A spraying drone stands on four tubular legs, whose upper ends are vertical and join the underside of a 3 mm laminate plate. This fitting makes that joint.

Datum: the leg's axis, at the plate's underside.

- Plate: a 12 mm hole on the axis, and four 3.4 mm holes on a 32 mm circle, with M3 × 8 screws from above.
- Leg: a tube of 16 mm outside diameter and 1.5 mm wall. An M3 bolt crosses it 23 mm below the datum, at 45° to the lines through opposite screw holes of the plate.
- If one leg lands first, it takes the weight of the full craft, 26 kg or 255 N, upward. A skid ties the feet and rails tie the legs lower down; count only the upward load here.
- A stop for the folded arm, 6 mm thick and screwed under the same plate, leaves a circle of 41 mm free about the leg's axis.
- The leg must be replaceable.
- Mud, fertiliser, daily rinsing.
- Make 800 a year.

The landing thrust should pass from tube to plate without loading a bolt. So the bore is stepped: the tube's end bears on a shoulder 4 mm below the plate, and 255 N over the tube's 68 mm² is under 4 MPa. The cross bolt only keeps the leg from dropping out or turning.

All of it is round except the screw holes, so I turn it from 6061-T6 bar and drill and tap it in a jig. A 40 mm flange spreads the thrust over the laminate. It is 5 mm thick, which gives the M3 screws their full 5 mm of thread.

An 11.8 mm pilot enters the plate's 12 mm hole and places the socket, so the screws needn't. Below, the sleeve is 22 mm outside and 16.2 mm inside, and holds the tube over 28 mm. It widens to 25 mm where it meets the flange. An 8 mm hole through the top saves some weight.

The part in CadQuery (millimetres):

```python
"""Leg socket."""

import math
import cadquery as cq

M3_CLEAR = 3.4
ARM_ANGLES = (45, 135, 225, 315)
TUBE_D = 16
SOCKET_FLOOR = 4
SOCKET_BOLT = 23
SOCKET_PCD = 32
PILOT_D = 12
LEG_SOCKET = ([(21, -32), (22, -31.5), (22, -15), (25, -5), (40, -5), (40, 0), (PILOT_D - 0.2, 0), (PILOT_D - 0.2, 2), (PILOT_D - 1.2, 2.5)],
              [(TUBE_D + 1.2, -32), (TUBE_D + 0.2, -31.5), (TUBE_D + 0.2, -SOCKET_FLOOR), (8, -SOCKET_FLOOR), (8, 2.5)])


def half_section(outside, inside):
    points = [(d / 2, z) for d, z in outside + inside[::-1]]
    return cq.Workplane("XZ").polyline(points).close()


SOCKET_SCREWS = [(SOCKET_PCD / 2 * math.cos(math.radians(a)), SOCKET_PCD / 2 * math.sin(math.radians(a))) for a in ARM_ANGLES]

socket = half_section(*LEG_SOCKET).revolve(360, (0, 0, 0), (0, 1, 0))
screws = cq.Workplane("XY").pushPoints(SOCKET_SCREWS).circle(1.5).extrude(-5)
bolt = (
    cq.Workplane("XZ", origin=(0, 0, -SOCKET_BOLT))
    .circle(M3_CLEAR / 2)
    .extrude(TUBE_D, both=True)
)

result = socket.cut(screws).cut(bolt)
```
